A robot's lift carriage has a level deck between two upright rails. At each end, one part joins it to the rail's two guide blocks. 80 a year. Datum: x from the rail's middle, y inward from the blocks' faces, z from the deck's underside.

- Blocks: 44 mm wide, 77.5 long, centred at z = −45 and 55, with four M5 threads each on 32 × 36 mm (x × z). Their sides at x = −22 must line up; grease nipples leave there at z = −12.5 and 22.5.
- Deck: 20 mm thick, ending at y = 14. M6 threads in its end at x = ±10, ±30; M6 holes through it at x = ±33.5, y = 43.8.
- Moment from the arm: 130 N m, tilting the deck's end.
- Buffers, 25 mm across on M6 studs, at x = −40, y = 4.5: one down from z = −71, one up from 73. The lower one takes 1,950 N, the upper 900 N.
- Sensor flag: two M3 screws at x = 40, y = 9.5, z = 4 and 16.
- Room: z from −88 to 96; above the deck, y up to 16.

With the blocks 100 mm apart, the moment puts 1,300 N on each. The upper one bends the plate just above the deck with 1,300 × 35 = 45,500 N mm. At 92.5 × 14 mm that is 15 MPa, so 14 mm of 6061 is enough, and it fits the room there.

The joint to the deck is harder. One row of M6 screws at half the deck's thickness has a lever of only 10 mm. So two gussets, 13 mm thick, reach 39 mm under the deck and are screwed to it from above, 30 mm in from its end. They lie below because there is no room above.

A wing on one side stands 5 mm forward, as a shoulder. Both blocks are pressed to it while they are screwed down, which lines them up without measuring. A gap of 50 mm in the shoulder lets the nipples out. The wing is 19 mm thick, with the buffers' studs in its middle.

Shoulder, block face and deck seat must agree, so the part is milled from one block.

The model, in OpenSCAD:

```openscad
// Cheek. Its wing carries the buffers and the blocks' shoulders.
// Here z starts at the cheek's lower edge, so the deck's underside is at z = 84.

$fn = 96;
eps = 0.01;

BOTH = [-1, 1];
// Screw size against thread pitch, clearance hole and counterbore
PITCH = [[3, 0.5], [5, 0.8], [6, 1]];
CLEAR = [[3, 3.4], [5, 5.5], [6, 6.6]];
HEAD_SINK = [[3, 6], [5, 9.5], [6, 11]];

LIFT_STROKE = 250;
BASE_W = 336;
BASE_H = 505;
COVER_T = 1.2;
INSIDE = BASE_W / 2 - COVER_T;
FOOT_T = 18;
TOP_T = 15;
TOP_Z = BASE_H - TOP_T;
UPRIGHT_T = 16;
UPRIGHT_Y = INSIDE - UPRIGHT_T;
RAIL_SEAT = 1;
BLOCK_W = 44;
BLOCK_TOP = 30;
BLOCK_HOLES = [36, 32];
RAIL_Y = UPRIGHT_Y + RAIL_SEAT;
CHEEK_W = 80;
CHEEK_T = 14;
CHEEK_Z = 44;
CHEEK_H = 178;
GUSSET_T = 13;
GUSSET_W = 39;
GUSSET_NOSE = 24;
CHEEK_Y = RAIL_Y - BLOCK_TOP;
BLOCK_ZS = [39, 139];
DATUM_H = 5;
DATUM_GAP = [64, 114];
CHEEK_SCREW_XS = [-30, -10, 10, 30];
DECK_Z = 128;
DECK_T = 20;
GUSSET_HOLES = [CHEEK_W - GUSSET_T, 156];
DOG_PITCH = 10;
FREE_RUN = 9;
BUFFER_D = 25;
BUFFER_H = 30;
BUFFER_STUD = [6, 12];
BUFFER_AT = [-CHEEK_W / 2, (CHEEK_T - DATUM_H) / 2];
BUFFER_ZS = [FOOT_T + FREE_RUN + BUFFER_H - CHEEK_Z,
             TOP_Z - LIFT_STROKE - FREE_RUN - BUFFER_H - CHEEK_Z];
BLOCK_SINK = 3;
CHEEK_SINK = 6.5;

ledge = DECK_Z - CHEEK_Z;
screw_z = DECK_Z + DECK_T / 2 - CHEEK_Z;
wing = [BUFFER_AT[0] - BUFFER_D / 2, -BLOCK_W / 2];

// A box between limits.
module block(xs, ys, zs) {
    translate([xs[0], ys[0], zs[0]])
        cube([xs[1] - xs[0], ys[1] - ys[0], zs[1] - zs[0]]);
}

// Holes open at z = 0 and go down.
module drill(d, depth) {
    translate([0, 0, -depth])
        cylinder(d = d, h = depth + eps);
}

module tap(m, depth) {
    pitch = lookup(m, PITCH);
    drill(m, depth);
    drill(m - pitch, depth + 3 * pitch);
}

module clear(m, depth, counterbore) {
    drill(lookup(m, CLEAR), depth + eps);
    drill(lookup(m, HEAD_SINK), counterbore);
}

module gusset(x, root) {
    translate([x, 0, 0])
        rotate([90, 0, 90])
            linear_extrude(GUSSET_T)
                polygon([
                    [CHEEK_T, root],
                    [CHEEK_T + GUSSET_W, ledge - GUSSET_NOSE],
                    [CHEEK_T + GUSSET_W, ledge],
                    [CHEEK_T, ledge]
                ]);
}

difference() {
    union() {
        block([wing[1], CHEEK_W / 2], [0, CHEEK_T], [0, CHEEK_H]);
        block(wing, [-DATUM_H, CHEEK_T], BUFFER_ZS);
        gusset(-CHEEK_W / 2, BUFFER_ZS[0]);
        gusset(CHEEK_W / 2 - GUSSET_T, 0);
    }

    // Gap between the datum shoulders
    block([wing[0] - eps, wing[1] + eps], [-DATUM_H - eps, 0], DATUM_GAP);

    // Block screws
    for (z = BLOCK_ZS, i = BOTH, j = BOTH)
        translate([j * BLOCK_HOLES[1] / 2, CHEEK_T, z + i * BLOCK_HOLES[0] / 2])
            rotate([-90, 0, 0])
                clear(5, CHEEK_T, BLOCK_SINK);

    // Deck screws
    for (x = CHEEK_SCREW_XS)
        translate([x, 0, screw_z])
            rotate([90, 0, 0])
                clear(6, CHEEK_T, CHEEK_SINK);

    // Gusset screws
    for (s = BOTH)
        translate([s * GUSSET_HOLES[0] / 2, CHEEK_Y - GUSSET_HOLES[1] / 2, ledge])
            tap(6, 14);

    // Dog screws
    for (s = BOTH)
        translate([CHEEK_W / 2, CHEEK_T / 2 + 2.5, screw_z + s * (DOG_PITCH / 2 + 1)])
            rotate([0, 90, 0])
                tap(3, 6);

    // Buffer studs
    for (i = [0, 1])
        translate([BUFFER_AT[0], BUFFER_AT[1], BUFFER_ZS[i]])
            rotate([i == 0 ? 180 : 0, 0, 0])
                tap(BUFFER_STUD[0], BUFFER_STUD[1] + 2);
}
```
